If a fault bursts the relief foil under a switchboard's gas tank, this wall must keep the hot gas out of the cable boxes in front of it and let it leave to the rear. From the cabinet's middle (x), front (y) and floor (z), it meets the tank's apron at y 347.5 with M6 at x ±170 and ±540, z 266, and the floor plate's top at z 2 with M6 studs at the same x, y 365; at the sides it passes floor flanges (inner faces x ±586, up to z 26), side panels (±591) and tank walls (±585, from z 245 up). Three cable brackets hang on its front by M6 bolts at x 0 and ±397, each ±135, z 187 and 213, with about 150 N of cable apiece. We need 2,000 a year.

Hot gas finds any gap, so the shield is a single 2 mm galvanised sheet across the whole cabinet, laser-cut and folded.

Its outline follows what stands beside it. Between z 30 and 243 it is 1,180 mm wide and leaves only 1 mm at each side panel. Above and below it steps in to 1,166 mm, to pass inside the tank walls and the floor flanges.

The top runs up to z 278 and overlaps the apron, where four bolts hold it. The lower edge folds rearwards into a foot that reaches y 375.5 and drops over the four floor studs. Gas pushing forwards is thus held along both long edges.

Twelve 8.7 mm holes take clinch nuts for the cable brackets. These can then be bolted on from the front and need no loose nuts on the gas side.

The model, in CadQuery:

```python
"""Arc shield.

x runs across from the cabinet's middle, y is the height above the floor,
and z points forwards from the shield's rear face, which lies 347.5 behind the cabinet's front.
"""

import math
import cadquery as cq

HALF = 593
SHEET = 2
WAY_PITCH = 397
WAYS = {"left switch": -WAY_PITCH, "breaker": 0, "right switch": WAY_PITCH}
DIMPLE = 3
INNER = HALF - SHEET - DIMPLE  # what the side panels screw to
CLEAT_Z = 200
BRACKET_BOLT = 135
SHIELD_X, SHIELD_Y, SHIELD_BOLT_Z, SHIELD_STUD_Y = (-540, -170, 170, 540), 347.5, 266, 365
END_WALL = 3
TANK_HALF = INNER - END_WALL
CLEAR = {3: 3.4, 4: 4.5, 5: 5.5, 6: 6.6, 8: 9, 10: 11}
CLINCH = {4: 5.4, 6: 8.7}


def around(centres, offsets):
    return [(x + u, y + v) for x, y in centres for u, v in offsets]


SHIELD_BOLTS = [(x, SHIELD_BOLT_Z) for x in SHIELD_X]
BRACKET_BOLTS = around([(x, CLEAT_Z) for x in WAYS.values()], [(s * BRACKET_BOLT, z) for s in (-1, 1) for z in (-13, 13)])


def make_arc_shield():  # keeps the blast of the bursting disc out of the cable boxes
    t, half, low, top = SHEET, TANK_HALF - 2, 3 * SHEET, SHIELD_BOLT_Z + 12
    edge = [(half, low), (half, 30), (HALF - 3, 30), (HALF - 3, 243), (half, 243), (half, top)]
    sheet = (
        cq.Workplane("XY")
        .polyline(edge + [(-x, z) for x, z in edge[::-1]])
        .close()
        .extrude(t)
        .pushPoints(SHIELD_BOLTS)
        .circle(CLEAR[6] / 2)
        .cutBlind(t)
        .pushPoints(BRACKET_BOLTS)
        .circle(CLINCH[6] / 2)
        .cutBlind(t)
    )

    # foot folded rearwards (-z), with an inner bend radius of t
    s = math.sqrt(0.5)
    flange = (
        cq.Workplane("YZ")
        .moveTo(low, t)
        .threePointArc((low - 2 * t * s, -t + 2 * t * s), (low - 2 * t, -t))
        .lineTo(low - 2 * t, -t - 26)
        .lineTo(low - t, -t - 26)
        .lineTo(low - t, -t)
        .threePointArc((low - t * s, -t + t * s), (low, 0))
        .close()
        .extrude(570, both=True)
    )
    stud_holes = (
        cq.Workplane("ZX")  # sketches in (z, x), heights along +y
        .pushPoints([(SHIELD_Y - SHIELD_STUD_Y, x) for x in SHIELD_X])
        .circle(CLEAR[6] / 2)
        .extrude(low)
    )
    return sheet.union(flange.cut(stud_holes))


result = make_arc_shield()
```
